This rail serves three times in a small laser engraver: twice as a side rail and once as the beam across them.

- A four-wheeled carriage must travel 420 mm along it. Wheelbase is up to 75 mm.
- The wheels are 24 mm double-V wheels with 45° flanks, one row above and one below. At each end of travel the outer wheel of one row touches an anchor 11.8 mm beyond its axle.
- A belt 6 mm wide lies along the rail, inside its outline. Its anchors take 22 mm at each end, and on the beam one of them sits 12 mm further in.
- Flat plates close both ends. Their clearance holes for M5 are 20 mm apart, one above the other.
- Load: 8 N at mid-span as the beam, with little visible sag (0.1 mm).
- Longest piece allowed: 680 mm.
- Indoors, in smoke and dust; 9,000 a year.

The length comes first. As a side rail it needs 420 + 75 + 2 x 11.8 + 2 x 22 = 563 mm, and as the beam up to 12 mm more. One length of 600 mm covers both.

Stock 20 x 40 V-slot in 6063-T6, stood on edge, does three jobs. Its bevelled slot lips are the wheel track, the 6.2 mm throat takes the belt, and slot nuts hold the anchors. Anodising gives the wheels a hard, clean track.

The profile has two 4.2 mm bores, 20 mm apart. Tapped M5 for 12 mm at both ends, they take two screws per plate, so the rail cannot turn on its end. A 20 x 20 profile has only one bore.

Sag is small: the lips of top and bottom alone give about 14,000 mm⁴, so 8 N over 600 mm bends it by less than 0.04 mm. Sawing and tapping are the only cuts.

CAD program (CadQuery, mm):

```python
"""Main rail."""

import cadquery as cq

GRID = 20
RAIL_L = 600
RAIL_EDGE_R = 1
SLOT_MOUTH = 9.2
SLOT_THROAT = 6.2
SLOT_LIP = 1.8
SLOT_ROOM = 11
SLOT_DEPTH = 6
SLOT_FLOOR = 6
SLOT_MARK = 0.3  # centre line in the slot's floor
RAIL_BORE = 4.2  # core size of M5
RAIL_THREAD_L = 12
M5 = 5


def both_sides(half):
    """The right half of an outline, from the bottom up, and its mirror image."""
    return [*half, *[(-x, y) for x, y in reversed(half)]]


def bar(outline):
    """A bar of the rail's length with the given outline."""
    return cq.Workplane("XY").polyline(outline).close().extrude(RAIL_L / 2, both=True)


# V-slot profile of two cells, the long side upright
face = GRID / 2
slot = bar(both_sides([
    (SLOT_MARK, face - SLOT_DEPTH),
    (SLOT_FLOOR / 2, face - SLOT_DEPTH),
    (SLOT_ROOM / 2, face - SLOT_DEPTH + (SLOT_ROOM - SLOT_FLOOR) / 2),
    (SLOT_ROOM / 2, face - SLOT_LIP),
    (SLOT_THROAT / 2, face - SLOT_LIP),
    (SLOT_THROAT / 2, face - (SLOT_MOUTH - SLOT_THROAT) / 2),
    (SLOT_MOUTH / 2, face),
]) + [(0, face - SLOT_DEPTH - SLOT_MARK)])
neck = face - SLOT_ROOM / 2 - SLOT_LIP
shoulder = (SLOT_FLOOR / 2 + SLOT_DEPTH - neck, neck)
quarter = [(face - SLOT_LIP, neck), shoulder, (SLOT_FLOOR / 2, SLOT_DEPTH)]
cavity = bar(both_sides([*[(x, -y) for x, y in reversed(quarter)], *quarter]))
centres = [(0, -face), (0, face)]

rail = (
    cq.Workplane("XY")
    .box(GRID, 2 * GRID, RAIL_L)
    .edges("|Z")
    .fillet(RAIL_EDGE_R)
    .faces(">Z")
    .workplane(origin=(0, 0, 0))
    .pushPoints(centres)
    .hole(RAIL_BORE)
)
for y, turns in [(face, (0, 90, 270)), (-face, (90, 180, 270))]:
    for turn in turns:
        rail = rail.cut(slot.rotate((0, 0, 0), (0, 0, 1), turn).translate((0, y, 0)))
rail = rail.cut(cavity)

for end in ("<Z", ">Z"):
    rail = (
        rail.faces(end)
        .workplane(origin=(0, 0, 0))
        .pushPoints(centres)
        .hole(M5, RAIL_THREAD_L)
    )

result = rail
```
